Two of these washers clamp the brake star of a robot joint, one on each side, and turn with the motor shaft. The shaft is 20 mm with one flat, 9.3 from its axis. Each washer carries a bonded friction lining, 20.2 x 24.2 and 0.5 thick, on the side toward the star. The lower washer rests on a bearing's inner ring, 20 to 22.3 across. A wave spring, 20.4 x 24.2, pushes on the upper one with up to 100 N.

Each lining passes up to 0.39 N m. The lower washer turns inside a fixed rim of 25.2 bore, which stands 0.8 above the bearing ring, and the star above it reaches out over that rim and mustn't touch. Keep each washer under 1 mm thick. Twelve go in each arm, so 36,000 a year.

At 36,000 a year a flat washer with a shaped hole belongs in a press. Outside and hole are cut from stainless 304 strip in one stroke, which keeps them centred on each other. The stainless needs no plating under the bonded lining.

The outside is 24.2, like the lining and the spring, and clears the fixed rim by 0.5 all round. The hole is 20.2 with a flat at 9.4, so the washer slides along the shaft as the linings wear, yet can't turn on it. At the edge of the flat, 3.7 mm off its middle, 0.39 N m makes about 105 N.

Thickness is 0.8. With the 0.5 lining it lifts the star to 1.3, half a millimetre over the rim. The ring is 2 mm wide at its narrowest, 2.5 times its thickness, which a punch cuts cleanly.

The part in build123d (millimetres):

```python
"""Friction washer."""

from build123d import *

REAR_D = 20
REAR_FLAT = 9.3
WASHER_D = 24.2
WASHER_T = 0.8
UP = (Align.CENTER, Align.CENTER, Align.MIN)
CUT = Mode.SUBTRACT


def d_section(d, flat, play=0):
    """The section of a flatted shaft, or of the hole that it drives."""
    with BuildSketch() as section:
        Circle((d + play) / 2)
        split(bisect_by=Plane.YZ.offset(flat + play / 2), keep=Keep.BOTTOM)
    return section.sketch


with BuildPart() as washer:
    Cylinder(WASHER_D / 2, WASHER_T, align=UP)
    extrude(d_section(REAR_D, REAR_FLAT, 0.2), WASHER_T, mode=CUT)

result = washer.part
```
